- Overhung pivot pin for the links of a palletizing robot. Seven per robot, 2,100 a year.
- Datum: the face of the lug that holds it, z outward. The lug is 54 deep and bored 55, with a 1 mm chamfer at the mouth that clears the radius under the pin's collar. Six of the lugs are cast iron; the wrist's is cast aluminium A356.
- Behind the lug, a disc with one M12 screw draws the pin home.
- The link's eye spans z 5 to 75.
- In it sit a lip seal 45 x 60 x 8 at z 6 to 14 and two taper roller bearings 40 x 68 x 19 from z 18 to 56. A 5 mm ring and a locknut M40x1.5, 9 wide, follow.
- The eye, with its bearings in place, slides on and off by hand.
- Worst radial load 94 kN, centred at z 37, when a brake slips. The link swings and never turns fully.

With the load outside the lug, bending decides. The weakest section is the seal land, 45 mm across, where it leaves the collar at z 4: 94 kN x 33 mm / 8,950 mm³ = 347 MPa before the notch. That calls for heat-treated 42CrMo4 and a ground radius of 3 mm there.

The pin is turned from bar; shank, seal land and journal are ground. The shank is 55.03 mm, a press fit, so a load that reverses can't work it loose. It ends 2 mm short of the lug's back, which lets the disc pull the 70 mm collar hard against the lug. The collar is 4 mm thick and clears the eye by 1.

The journal is 39.98 mm, so the bearings slide on and the nut clamps them. A 3 mm relief ends the thread.

The model, in FreeCAD:

```python
"""Link pin."""

import math
import FreeCAD as App
import Part
from FreeCAD import Vector

PITCH = {3: 0.5, 4: 0.7, 5: 0.8, 6: 1, 8: 1.25, 10: 1.5, 12: 1.75, 16: 2}
DRILL_POINT = 118
SNUG = 0.02
PIN_BEARING = (40, 68, 19)
PIN_SEAL = (45, 60, 8)
KM8 = (40, 1.5, 58, 9)
LUG = 54
PIN_SHANK, SHANK_PRESS, PIN_COLLAR = 55, 0.03, 70
EYE_GAP = 5
EYE_LIP = 13
PIN_SPACER = 5  # it keeps the nut off the cage, as the lip does the seal
KEEPER_SCREW = 12


def pilot(d, depth):
    """Diameter and full depth of the drill that a tapped hole starts with."""
    pitch = PITCH[d]
    return round(d - pitch + 0.01, 1), depth + math.ceil(3 * pitch)


def drill_tip(d):
    return d / 2 / math.tan(math.radians(DRILL_POINT / 2))


def contour(start, steps, edge, roots):
    """The corners of a row of steps, each standing edge chamfered, with the fillet radius of each corner."""
    corners = []
    for k, (d, end) in enumerate(steps):
        for z, other, along in ((steps[k - 1][1] if k else start, k - 1, 1), (end, k + 1, -1)):
            rise = (d - steps[other][0]) / 2 if 0 <= other < len(steps) else math.inf
            if rise > 0:
                c = min(edge, rise)
                corners += [(Vector(d / 2 - c, 0, z), 0), (Vector(d / 2, 0, z + along * c), 0)][::along]
            else:
                corners.append((Vector(d / 2, 0, z), roots.get(z, 0)))
    return corners


def tapped(z, d, depth):
    """The corners of a tapped hole that goes up from z, from its tip to its mouth."""
    drill, deep = pilot(d, depth)
    tip = z + deep + drill_tip(drill - 0.1)
    points = [(0, tip), (0.05, tip), (drill / 2, z + deep), (drill / 2, z + depth), (d / 2, z + depth), (d / 2, z)]
    return [(Vector(x, 0, height), 0) for x, height in points]


def revolved(corners):
    """Revolve a profile about Z, its square corners rounded where they have a radius."""
    runs = []
    for k, (p, r) in enumerate(corners):
        if r:
            before, after = corners[k - 1][0], corners[(k + 1) % len(corners)][0]
            first = p + (before - p).normalize() * r
            last = p + (after - p).normalize() * r
            centre = first + last - p
            runs.append([first, centre + (p - centre).normalize() * r, last])
        else:
            runs.append([p])
    edges = []
    for run, following in zip(runs, runs[1:] + runs[:1]):
        if len(run) == 3:
            edges.append(Part.Arc(*run).toShape())
        edges.append(Part.LineSegment(run[-1], following[0]).toShape())
    return Part.Face(Part.Wire(edges)).revolve(Vector(0, 0, 0), Vector(0, 0, 1), 360)


RELIEF, RELIEF_DEEP = 3, 3
PIN_SHOULDER = EYE_GAP + EYE_LIP
PIN_PAIR = PIN_SHOULDER + 2 * PIN_BEARING[2]
PIN_NUT = PIN_PAIR + PIN_SPACER
PIN_END = PIN_NUT + KM8[3] + 2


def make_link_pin():
    start = 2 - LUG
    outside = [
        (PIN_SHANK + SHANK_PRESS, 0),
        (PIN_COLLAR, EYE_GAP - 1),
        (PIN_SEAL[0], PIN_SHOULDER),
        (PIN_BEARING[0] - SNUG, PIN_NUT - 1 - RELIEF),
        (KM8[0] - RELIEF_DEEP, PIN_NUT - 1),
        (KM8[0], PIN_END),
    ]
    roots = {0: 1, EYE_GAP - 1: 3, PIN_SHOULDER: 1}
    end_thread = tapped(start, KEEPER_SCREW, 26)
    return revolved(contour(start, outside, 0.5, roots) + [(Vector(0, 0, PIN_END), 0)] + end_thread)


result = make_link_pin()
Part.show(result)
```
